A thrown robot has four metal wheel mounts, one at each corner of a plastic body. This part ties them together across the top, and its outer face is exposed to scrapes and rain.

Datum: centre of the body's flat top; x across, y to the tail.
- Mounts: eight 7 mm spigots, flush with the top and tapped M4, at (±37, ±51 ±8).
- A raised deck stands through the part: x = ±26.7, y from −49 to 48.4, 2.5 mm high, its corners rounded to R7 at the nose and R6 at the tail. It must stay free.
- Wheels: inner faces at x = ±51.5.
- Two M3 cap screws close the body at the tail, at (±37.2, 70.6), driven from above with a 2.5 mm key.
- Load: a hard landing puts up to 2.5 kN vertically or 5.1 kN along y on a wheel; this part shares it with the body and the underside.
- It should not screen radio aerials in the body.
- Needed: 500 a year, at low cost.

The job is a flat tie between eight screws with a large hole in the middle, so sheet is the natural stock. Phenolic laminate costs less than carbon-fibre laminate and lets radio through. At 500 a year it is routed, which needs no mould.

The plate is 3 mm thick. Its opening, 54.6 × 99.6 mm, clears the deck by about 0.6 mm at the sides, and R8 corners avoid sharp notches where the frame bends. At 90.8 mm overall width, each side strip is 18.1 mm wide, with about 6 mm of material outside the screw holes. The holes are 4.5 mm, so that eight M4 screws find four separate mounts. A 0.7 mm chamfer takes the sharp upper edge off.

The rear corners carry two ears with 5.3 mm eyes, meant to lie over the body's tail screws. Their centres are 2.3 mm off, so the key doesn't pass and the plate has to come off first. The ears should go, and the tail end like the nose, which leaves both screws clear. Strength at the screw holes in a nose-first landing is to be proven by a drop test.

The model, in build123d:

```python
"""Top plate."""

from build123d import *

AXLE_Y = 51  # half the wheelbase: 2 mm between the tyres of one side
SIDES = (1, -1)
PLATE_T, PLATE_X, PLATE_Y, PLATE_CHAMFER = 3, 45.4, 64, 0.7
PLATE_BUMP = 1
OPENING, OPENING_R = (54.6, 99.6), 8
EAR_AT, EAR_HOLE = (39.4, 69.8), 5.3
SCREW_X = 37
SCREW_PAIR = 16
M4_CLEAR = 4.5
PLATE_SCREWS = [(s * SCREW_X, e * AXLE_Y + k * SCREW_PAIR / 2) for e in SIDES for s in SIDES for k in SIDES]


def outline(*corners):
    """A flat figure through (u, v) corners; a third number rounds that corner."""
    with BuildSketch() as figure:
        Polygon(*[c[:2] for c in corners], align=None)
        for u, v, *radius in corners:
            if radius:
                fillet(figure.vertices().sort_by_distance((u, v, 0))[0], radius[0])
    return figure.sketch


def both_sides(*corners):
    """The same, symmetric about v, from the corners of its right half."""
    return outline(*corners, *[(-c[0], *c[1:]) for c in reversed(corners)])


def plate_end(way):
    """The corners of a plate's plain end, which swells in front of its screws."""
    inner = SCREW_X - 6
    return [(inner, way * PLATE_Y, 12), (SCREW_X, way * (PLATE_Y + PLATE_BUMP + 0.3), 12), (PLATE_X, way * (PLATE_Y - 0.5), 3)]


def top_plate_outline():
    ear_r = PLATE_X - EAR_AT[0]
    with BuildSketch() as plan:
        add(both_sides(*plate_end(-1), (PLATE_X, EAR_AT[1]), (PLATE_X - 2 * ear_r, EAR_AT[1]), (PLATE_X - 2 * ear_r, PLATE_Y, 2)))
        with Locations(*[(s * EAR_AT[0], EAR_AT[1]) for s in SIDES]):
            Circle(ear_r)
    return plan.sketch


with BuildPart() as plate:
    with BuildSketch():
        add(top_plate_outline())
        RectangleRounded(*OPENING, OPENING_R, mode=Mode.SUBTRACT)
        with Locations(*[(s * EAR_AT[0], EAR_AT[1]) for s in SIDES]):
            Circle(EAR_HOLE / 2, mode=Mode.SUBTRACT)  # the ears' eyes
    extrude(amount=PLATE_T)
    chamfer(plate.edges().group_by(Axis.Z)[-1], PLATE_CHAMFER)
    with Locations(*PLATE_SCREWS):
        Hole(M4_CLEAR / 2)

result = plate.part
```
